A robot's hub motor has a fixed axle and a turning bell with the tyre on it. This part closes the bell's inboard side and turns with it; 400 a year. Measured along the axle from the tyre's middle, the bell's mouth is a flat face 22.5 mm inboard, with a bore of 114 mm, a rim of 132 mm that the tyre fits round, and six M4 threads on a radius of 61.5 mm. A 6003 bearing (17 x 35 x 10) sits 15 to 25 mm inboard and locates the wheel; another bearing is centred 23 mm outboard. The windings end 15 mm inboard, and a fixed block starts at 40.5 mm. At worst the tyre carries 350 N, with 175 N sideways at the floor, 85 mm below the axle. Floor dust must be kept out by a 17 x 30 x 7 shaft seal.

The bearing here takes up to 350 x 23/43 + 175 x 85/43 = 533 N radially, with 175 N axially, which is little for a 6003, but its outer ring turns under a load that stands still. A loose ring would creep and wear the aluminium. I bore the seat to 34.97 mm H7, so it is 5 to 30 µm under the ring's nominal size, and the lid is warmed to fit. That fit alone doesn't surely hold the ring: the ring may itself be 11 µm under size, which leaves it up to 6 µm loose, and when the motor is 40 K warmer the aluminium seat grows 35 x 11.6 x 0.04 = 16 µm more than the steel. So the ring is also set in with bearing retaining compound, which fills the 6 + 16 = 22 µm that may open up. It goes on as a thin film on the ring's outside only, kept off the bearing's seals, and the warm lid is pushed home at once, before its heat cures the film. I chose a medium-strength grade, so that a worn bearing can still be pressed out.

Bearing seat, seal seat and the spigot that centres the lid in the bell must run true to each other, so all three are turned in one chucking from 6061 bar. The spigot is 2 mm deep, with 0.05 mm radial clearance. A hub 42 mm across leaves 3.5 mm of wall round the bearing.

The flange is 4.5 mm thick and 136 mm across, so it overlaps the tyre's edge by 2 mm and keeps it on. Six countersunk M4 screws lie flush. The hub ends at 33.5 mm, 7 mm short of the fixed block.

The part in FreeCAD (millimetres):

```python
"""Motor lid."""

import FreeCAD as App
import Part
from FreeCAD import Vector
import math

TYRE_W = 45
LIP_R = 68
BELL_BORE_R = 57
LID_Z, LID_SPIGOT, LID_HUB_R, LID_HUB_Z = -27, 2, 21, (-33.5, -15)
LID_SCREW_R = 61.5
LID_SCREWS = 6
INNER_BEARING = (17, 35, 10)
SEAL_OD = 30
LID_FIT = 0.03  # the seat is H7 on this size; retaining compound holds the ring where the fit alone may not
CLEAR = {3: 3.4, 4: 4.5, 5: 5.5, 6: 6.6}  # clearance holes


def outline(points):
    points = [Vector(x, 0, z) for x, z in points]
    return Part.Face(Part.makePolygon(points + points[:1]))


LID_SEAT_R = (INNER_BEARING[1] - LID_FIT) / 2
LID_SPIGOT_R, LID_SPIGOT_Z, LID_BEARING_Z = BELL_BORE_R - 0.05, LID_SPIGOT - TYRE_W / 2, LID_HUB_Z[1] - INNER_BEARING[2]
LID_INNER_FACE = [(LID_HUB_R, LID_HUB_Z[1]), (LID_HUB_R, LID_SPIGOT_Z), (LID_SPIGOT_R - 0.4, LID_SPIGOT_Z), (LID_SPIGOT_R, LID_SPIGOT_Z - 0.4), (LID_SPIGOT_R, -TYRE_W / 2), (LIP_R, -TYRE_W / 2)]
LID_OUTER_FACE = [(LID_HUB_R, LID_HUB_Z[0]), (LID_HUB_R, LID_Z), (LIP_R, LID_Z)]
LID_BORE = [(LID_SEAT_R + 0.5, LID_HUB_Z[1]), (LID_SEAT_R, LID_HUB_Z[1] - 0.5), (LID_SEAT_R, LID_BEARING_Z), (SEAL_OD / 2 + 0.4, LID_BEARING_Z), (SEAL_OD / 2, LID_BEARING_Z - 1), (SEAL_OD / 2, LID_HUB_Z[0])]

lid = outline(LID_INNER_FACE + LID_OUTER_FACE[::-1] + LID_BORE[::-1]).revolve(Vector(0, 0, 0), Vector(0, 0, 1), 360)
for i in range(LID_SCREWS):
    angle = 2 * math.pi * i / LID_SCREWS
    place = Vector(LID_SCREW_R * math.cos(angle), LID_SCREW_R * math.sin(angle), LID_Z)
    lid = lid.cut(Part.makeCylinder(CLEAR[4] / 2, 10, place))
    # 90 degree countersink, open at the outer face
    lid = lid.cut(Part.makeCone(1.12 * 4, 0, 1.12 * 4, place))

result = lid
Part.show(result)
```
